This part carries a rover wheel's steering joint on the end of a beam. Zero: the steering axis at the circular spline's seat face; x outboard, z up.

- Beam: face at x -75, 60 high, middle at z 16. M6 screws at y ±32, 16 above and below the middle; 5 mm dowels at y ±20.
- Strain wave gear: spline 70 across, twelve M3 on 62, first at 15°. Its cup, 50.4 across, reaches z -21.3. Motor adapter above, 74 across.
- Crossed roller bearing 55 x 10, split outer ring, top at z -27.
- Bearing cap: 90 across, top at z -29, with a 62 socket down to z -37; eight M4 on 80 from 22.5°, 5 mm dowel at x -40. It must press the ring shut.
- Homing switch M5 x 0.5, upright at x 41.

Wheel load 400 N upward at x 212; steering torque 45 N m. Sand outside, grease inside. Eight a year.

I let the bracket be the gear's housing as well, so no separate case has to be aligned. It is milled from 6061-T6.

The spline sits in a 70 mm recess, 2 mm deep. A 53 mm bore clears the cup by 1.3 mm. The bearing goes into a collar 61.8 mm outside, which ends at z -36.5. That is 0.5 mm short of the ring's lower face, so the cap presses the ring and not the collar. Bearing and spline seats must agree within 0.02 mm.

The wheel bends the joint at the beam with 400 N x 0.287 m = 115 N m. The wall there is 12 mm thick for M6 threads, and the lower screws take 1.25 kN each. Two 5 mm cheeks, 60 mm high at the beam, carry the moment at about 18 MPa. They slope down to 25 mm at the tip, where little is left to carry.

The model, in build123d:

```python
"""Steering bracket."""

import math
from typing import NamedTuple
from build123d import *

class Kidneys(NamedTuple):
    """Blind pockets about the axis that save weight: each runs so many degrees to either side of its middle."""
    middles: list
    radius: float
    sweep: float
    width: float
    depth: float


def ring(circle, count, first=0):
    """Points evenly spaced on a bolt circle."""
    return [(circle / 2 * math.cos(a), circle / 2 * math.sin(a)) for a in (math.radians(first + 360 * k / count) for k in range(count))]


def grid(xs, ys):
    return [(x, y) for x in xs for y in ys]


def both(*sizes):
    """Each size to either side of the middle."""
    return sorted({s * v for v in sizes for s in (-1, 1)})


PITCH = {3: 0.5, 4: 0.7, 5: 0.8, 6: 1, 8: 1.25}
TAP_DRILL = {3: 2.5, 4: 3.3, 5: 4.2, 6: 5, 8: 6.8}
CLEAR = {3: 3.4, 4: 4.5, 5: 5.5, 6: 6.6, 8: 9}
RUN_OUT = 3  # pitches drilled past a blind thread
EDGE = 0.5  # chamfers at the mouth of the bearing's bore and round the collar's end
DOWEL = 5
DOWEL_PRESS = 4.98
DOWEL_DEPTH = 9
DOWEL_DRILLED = 10.5
PIVOT_Z = 390
STEER_X = 500
SPLINE_D = 70
SPLINE_SEAT = 2
SPLINE_CIRCLE, SPLINE_THREAD = 62, 6.5
SPLINE_HOLES = ring(SPLINE_CIRCLE, 12, 15)
CUP_ROOM = 53
BEAM_W = 40
BEAM_H = 60
BEAM_X = 405
BEAM_OUTER = BEAM_X + BEAM_W / 2
BRACKET_BOLTS, BRACKET_DOWELS = grid(both(32), both(16)), both(20)
STEER_SEAT = 374
BRACKET_ROOT, BRACKET_TIP, BRACKET_W, BRACKET_WALL, BRACKET_ROOT_WALL = BEAM_OUTER - STEER_X, 62, 100, 5, 12
BRACKET_MID = PIVOT_Z - STEER_SEAT
BRACKET_UNDER, BRACKET_TOP, BRACKET_TIP_TOP = BRACKET_MID - BEAM_H / 2, BRACKET_MID + BEAM_H / 2, 11
ROOT_LAND, TIP_LAND = 24, 12  # level lengths at both ends of the cheeks' slope
BRACKET_KNEE, BRACKET_CORNER, POCKET_CORNER = BRACKET_ROOT + BRACKET_ROOT_WALL, 2, 8.5
WELL_END, WELL_FLOOR = -41, BRACKET_UNDER + BRACKET_WALL
ROOT_POCKET_W, ROOT_POCKET_H, ROOT_POCKET_R, ROOT_POCKET_DEPTH = 28, 48, 6.5, 8  # against the beam; saves weight
BOSS_D, BOSS_UNDER = 98, -28.5
ROLLER_D = 55
ROLLER_W = 10
ROLLER_TOP = -27
ROLLER_UNDER = ROLLER_TOP - ROLLER_W
OUTER_SHOULDER = 45
CAP_GAP = 0.5  # the cap stands off boss and collar, 0.3 at least, so its screws (1.2 N m) press the split outer ring shut; liquid gasket fills the gap
LIP_TOP = -23
COLLAR_D = 61.8
COLLAR_END = ROLLER_UNDER + CAP_GAP
CAP_CIRCLE, CAP_THREAD = 80, 9
CAP_HOLES = ring(CAP_CIRCLE, 8, 22.5)
BOSS_KIDNEYS = Kidneys(both(45, 90, 135), 38, 6.5, 12, 18)
STOP_ANGLE = 180
CAP_DOWEL = ring(CAP_CIRCLE, 1, STOP_ANGLE)
HOME_AT = (41, 0)
HOME_D = 5
HOME_THREAD = 8
UP, DOWN = (Align.CENTER, Align.CENTER, Align.MIN), (Align.CENTER, Align.CENTER, Align.MAX)


def path(points, closed=True):
    """Corners (x, y), (x, y, radius) or (x, y, -chamfer) as a list of (x, y, turn): turn is the radius of the arc
    that ends there, positive to the left, and 0 after a straight."""
    out = []
    for k, (x, y, *size) in enumerate(points):
        if not size or not size[0] or not closed and k in (0, len(points) - 1):
            out.append((x, y, 0))
            continue
        here = Vector(x, y)
        back, on = (Vector(*points[k - 1][:2]) - here).normalized(), (Vector(*points[(k + 1) % len(points)][:2]) - here).normalized()
        reach = -size[0] if size[0] < 0 else size[0] / math.tan(math.radians(back.get_angle(on)) / 2)
        first, last = here + back * reach, here + on * reach
        out += [(first.X, first.Y, 0), (last.X, last.Y, math.copysign(size[0], on.cross(back).Z) if size[0] > 0 else 0)]
    return [p for k, p in enumerate(out) if k == 0 or math.dist(p[:2], out[k - 1][:2]) > 1e-6]


def outline(points, plane=Plane.XY):
    """A sketch through rounded or chamfered corners."""
    corners = path(points)
    with BuildSketch(plane) as sketch:
        with BuildLine():
            for a, b in zip(corners, corners[1:] + corners[:1]):
                if b[2]:
                    RadiusArc(a[:2], b[:2], -b[2])
                elif math.dist(a[:2], b[:2]) > 1e-6:
                    Line(a[:2], b[:2])
        make_face()
    return sketch.sketch


def rectangle(x0, y0, x1, y1, corner=0):
    return [(x0, y0, corner), (x1, y0, corner), (x1, y1, corner), (x0, y1, corner)]


def at(point, way=(0, 0, 1)):
    """A place whose z points the given way: out of a hole, or toward a screw's head."""
    return Location(Plane(point, z_dir=way))


def on(points, z, way=1):
    """Places at height z that look up (1) or down (-1)."""
    return [Location((x, y, z), (0 if way > 0 else 180, 0, 0)) for x, y in points]


def drill(places, d, depth):
    with Locations(*places):
        Cylinder(d / 2, depth, align=DOWN, mode=Mode.SUBTRACT)


def drilled_depth(size, thread):
    return thread + RUN_OUT * PITCH[size]


def tap(places, size, thread):
    """Blind tapped holes."""
    drill(places, size, thread)
    drill(places, TAP_DRILL[size], drilled_depth(size, thread))


def dowel_holes(places):
    drill(places, DOWEL_PRESS, DOWEL_DEPTH)
    drill(places, DOWEL - 0.2, DOWEL_DRILLED)


def lead_in(places, d):
    with Locations(*places):
        Cone(d / 2, d / 2 + EDGE, EDGE, align=DOWN, mode=Mode.SUBTRACT)


def disc(d, z0, z1, mode=Mode.ADD):
    with Locations((0, 0, z0)):
        Cylinder(d / 2, z1 - z0, align=UP, mode=mode)


def kidneys(pockets, z, way):
    """In a face at height z that looks up (1) or down (-1)."""
    with BuildSketch(Plane.XY.offset(z)) as sketch:
        for middle in pockets.middles:
            SlotArc(CenterArc((0, 0), pockets.radius, middle - pockets.sweep, 2 * pockets.sweep), pockets.width)
    extrude(sketch.sketch, pockets.depth, dir=(0, 0, -way), mode=Mode.SUBTRACT)


BRACKET_PLAN = rectangle(BRACKET_ROOT, -BRACKET_W / 2, BRACKET_TIP, BRACKET_W / 2, BRACKET_CORNER)
BRACKET_POCKET = rectangle(BRACKET_KNEE, BRACKET_WALL - BRACKET_W / 2, BRACKET_TIP - BRACKET_WALL, BRACKET_W / 2 - BRACKET_WALL, POCKET_CORNER)
BRACKET_SLOPE = [(BRACKET_ROOT + ROOT_LAND, BRACKET_TOP), (BRACKET_TIP - TIP_LAND, BRACKET_TIP_TOP)]
ROOT_FACE = Plane((BRACKET_ROOT, 0, BRACKET_MID), x_dir=(0, 0, 1), z_dir=(-1, 0, 0))
ROOT_POCKET = rectangle(-ROOT_POCKET_H / 2, -ROOT_POCKET_W / 2, ROOT_POCKET_H / 2, ROOT_POCKET_W / 2, ROOT_POCKET_R)
BRACKET_WELL = rectangle(BRACKET_KNEE, BRACKET_WALL - BRACKET_W / 2, WELL_END, BRACKET_W / 2 - BRACKET_WALL, POCKET_CORNER)

with BuildPart() as part:
    extrude(outline(BRACKET_PLAN, Plane.XY.offset(BRACKET_UNDER)), BEAM_H)
    extrude(outline([*BRACKET_SLOPE, (BRACKET_TIP, BRACKET_TIP_TOP), (BRACKET_TIP, BRACKET_TOP)], Plane.XZ), BRACKET_W, both=True, mode=Mode.SUBTRACT)
    disc(BOSS_D, BOSS_UNDER, BRACKET_UNDER)
    disc(COLLAR_D, COLLAR_END, BOSS_UNDER)
    chamfer(part.faces().sort_by(Axis.Z)[0].edges(), EDGE)
    extrude(outline(BRACKET_POCKET, Plane.XY.offset(SPLINE_SEAT)), BEAM_H, mode=Mode.SUBTRACT)
    extrude(outline(BRACKET_WELL, Plane.XY.offset(WELL_FLOOR)), BEAM_H, mode=Mode.SUBTRACT)
    extrude(outline(ROOT_POCKET, ROOT_FACE), -ROOT_POCKET_DEPTH, mode=Mode.SUBTRACT)
    # seats of the circular spline and of the bearing, and the room for the cup between them
    for d, z0, z1 in ((SPLINE_D, 0, SPLINE_SEAT), (CUP_ROOM, LIP_TOP, 0), (OUTER_SHOULDER, ROLLER_TOP, LIP_TOP), (ROLLER_D, COLLAR_END, ROLLER_TOP)):
        disc(d, z0, z1, Mode.SUBTRACT)
    lead_in(on([(0, 0)], COLLAR_END, -1), ROLLER_D)
    kidneys(BOSS_KIDNEYS, BOSS_UNDER, -1)
    dowel_holes(on(CAP_DOWEL, BOSS_UNDER, -1))
    tap(on(SPLINE_HOLES, 0), 3, SPLINE_THREAD)
    tap(on(CAP_HOLES, BOSS_UNDER, -1), 4, CAP_THREAD)
    drill(on([HOME_AT], SPLINE_SEAT), HOME_D, HOME_THREAD)
    drill(on([HOME_AT], BOSS_UNDER, -1), CLEAR[HOME_D], SPLINE_SEAT - HOME_THREAD - BOSS_UNDER)
    drill([at((BRACKET_ROOT, y, BRACKET_MID + z), (-1, 0, 0)) for y, z in BRACKET_BOLTS], 6, BRACKET_ROOT_WALL)
    drill([at((BRACKET_ROOT, y, BRACKET_MID), (-1, 0, 0)) for y in BRACKET_DOWELS], DOWEL_PRESS, BRACKET_ROOT_WALL)

result = part.part
```
